- A walking exoskeleton's leg link telescopes. This part hides bar and cable between the upper joint's barrel and the lower cover.
- Datum: upper joint axis; D down the link, X across, Z outward from the bar's inner face.
- It rides on a bar 35 mm wide, Z 0 to 6, with screw holes at D 92, X −11 and 0.
- Barrel: 48 mm radius. The part swings round it with the bar. A 6 mm cable leaves the barrel at Z 56 and must enter the part.
- Lower cover: its mouth is 57.6 mm wide inside and reaches Z 42.8. It moves between D 98 and D 218 and must always overlap the part.
- A channel 49 mm wide enters the part from below. Its plate runs under the part's walls, up to Z −0.15; at the shank a collar lies there too, from D 53 to D 73, up to Z 0.6.
- A cable holder on the bar stands inside the part: X 8 to 16 from D 84 to D 172, up to Z 33, and a horn at D 54, up to Z 58.
- Plunger on the middle line: 12 mm shank, hexagon 15 mm across flats at Z 14 to 19, 18 mm head above Z 48 with a lever that reaches 42 mm to one side, moving from D 115 to D 235. It is screwed in last, through the part.
- Nothing may reach below D 242.
- Knocks, sweat; 120 a year.

Two moving neighbours leave a narrow space: a 49 mm channel inside and a 57.6 mm mouth outside. A 1.2 mm wall, 54 mm wide over all, leaves 1.3 mm a side to the channel and 1.8 mm to the mouth.

The length runs from D 52 to D 226. The top clears the barrel by 4 mm, and at the longest setting 8 mm still lies inside the cover. Toward the barrel the section flares up to Z 69, so that it takes in the cable at Z 56.

A 20 mm slot from D 105, open at the lower end, passes the plunger's hexagon, 17.3 mm over its corners, and lets the shank travel. The head stays outside the roof. One oblong post, 7 mm wide, stands between bar and roof and takes both tapping screws.

The flare, the post and the thin wall make one piece in sintered PA12, with no tool. It is painted satin black.

The model, in build123d:

```python
"""Link sleeve. Rides on the bar, flares up to the barrel above and slides inside the lower cover.

The origin is on the upper joint's axis. Y runs up the link, so D is -Y.
"""

import math
from build123d import *

LINK_MAX = 480
PILOT = 2.3  # for a 2.9 tapping screw in nylon
BAR_T = 6
SLEEVE_WALL, SLEEVE_RIM, SLEEVE_WINDOW, SLEEVE_WINDOW_W = 1.2, 1, 105, 20
SLEEVE_ROWS = [(-226, 27, 27, 32, 18, 41, 23, 37), (-102, 27, 27, 32, 18, 41, 23, 37), (-88, 27, 27, 33, 18, 43.5, 24, 39.5),
               (-76, 27.5, 27.5, 38, 19, 49, 25, 45), (-63, 28, 28, 47, 20, 58, 26, 55), (-52, 29, 29, 58, 21, 69, 27, 66)]
SLEEVE_SCREWS = [(-11, -92), (0, -92)]


def bore(points, d, z0, z1, plane=Plane.XY, mode=Mode.SUBTRACT):
    with Locations(plane), Locations([(x, y, (z0 + z1) / 2) for x, y in points]):
        Cylinder(d / 2, abs(z1 - z0), mode=mode)


def slab(sketch, z0, z1, mode=Mode.ADD, plane=Plane.XY):
    extrude(plane.offset(z0) * sketch, amount=z1 - z0, dir=plane.z_dir, mode=mode)


def outline(points, radius=0):
    with BuildSketch() as sketch:
        turning = sum(a[0] * b[1] - a[1] * b[0] for a, b in zip(points, [*points[1:], points[0]]))
        Polygon(*(points if turning > 0 else points[::-1]), align=None)
        if radius:
            fillet(sketch.vertices(), radius)
    return sketch.sketch


def oblong(x0, x1, y0, y1, radius=0):
    return outline([(x0, y0), (x1, y0), (x1, y1), (x0, y1)], radius)


def slot(a, b, width):
    with BuildSketch() as sketch:
        SlotCenterPoint(((a[0] + b[0]) / 2, (a[1] + b[1]) / 2), b, width)
    return sketch.sketch


def even(rows, count):
    """Rows at even steps, on curves through the given ones that never overshoot them."""
    steps = [math.hypot(b[0] - a[0], b[5] - a[5]) ** 0.6 for a, b in zip(rows, rows[1:])]
    rates = [[(v - u) / h for u, v in zip(a, b)] for a, b, h in zip(rows, rows[1:], steps)]
    slopes = [rates[0], *([2 * p * q / (p + q) if p * q > 0 else 0 for p, q in zip(a, b)] for a, b in zip(rates, rates[1:])), rates[-1]]
    out = []
    for i in range(count):
        s, k = i * sum(steps) / (count - 1), 0
        while k < len(steps) - 1 and s > steps[k]:
            s, k = s - steps[k], k + 1
        t, h = s / steps[k], steps[k]
        out.append([(1 + 2 * t) * (1 - t) ** 2 * a + t * (1 - t) ** 2 * h * p + t * t * (3 - 2 * t) * b + t * t * (t - 1) * h * q
                    for a, b, p, q in zip(rows[k], rows[k + 1], slopes[k], slopes[k + 1])])
    return out


def inside(rows, wall):
    """The rows of the room behind a wall."""
    out = []
    for k, (y, half, waist, shoulder, crown, top, cx, cz) in enumerate(rows):
        a, b = rows[max(k - 1, 0)], rows[min(k + 1, len(rows) - 1)]
        slope = math.atan2(b[5] - a[5], b[0] - a[0])
        along, down = (wall * math.sin(slope), wall * math.cos(slope)) if 0 < k < len(rows) - 1 else (0, wall / math.cos(slope))
        out.append((y + along, half - wall, waist - wall, shoulder - 0.4 * down, crown - 0.4 * wall, top - down, cx - 0.9 * wall, cz - (down if cz == top else 0.8 * down)))
    return out


def cover_section(row, rim, half_only=False):
    y, half, waist, shoulder, crown, top, cx, cz = row
    with BuildSketch(Plane.XZ.offset(-y)) as sketch:
        with BuildLine():
            for s in (1,) if half_only else (1, -1):
                Line((s * half, rim), (s * waist, shoulder))
                Bezier((s * waist, shoulder), (s * cx, cz), (s * crown, top))
            if half_only:
                Polyline((crown, top), (0, top), (0, rim), (half, rim))
            else:
                Line((crown, top), (-crown, top))
                Line((-half, rim), (half, rim))
        make_face()
    return sketch.sketch


with BuildPart() as room:
    loft([cover_section(row, SLEEVE_RIM - 1) for row in even(inside(SLEEVE_ROWS, SLEEVE_WALL), 16)])
    slab(slot(*SLEEVE_SCREWS, 7), BAR_T, 60, Mode.SUBTRACT)
with BuildPart() as part:
    loft([cover_section(row, SLEEVE_RIM) for row in even(SLEEVE_ROWS, 16)])
    add(room.part, mode=Mode.SUBTRACT)
    bore(SLEEVE_SCREWS, PILOT, BAR_T, BAR_T + 10)
    slab(oblong(-SLEEVE_WINDOW_W / 2, SLEEVE_WINDOW_W / 2, -LINK_MAX, -SLEEVE_WINDOW, 2), 30, 60, Mode.SUBTRACT)

result = part.part
```
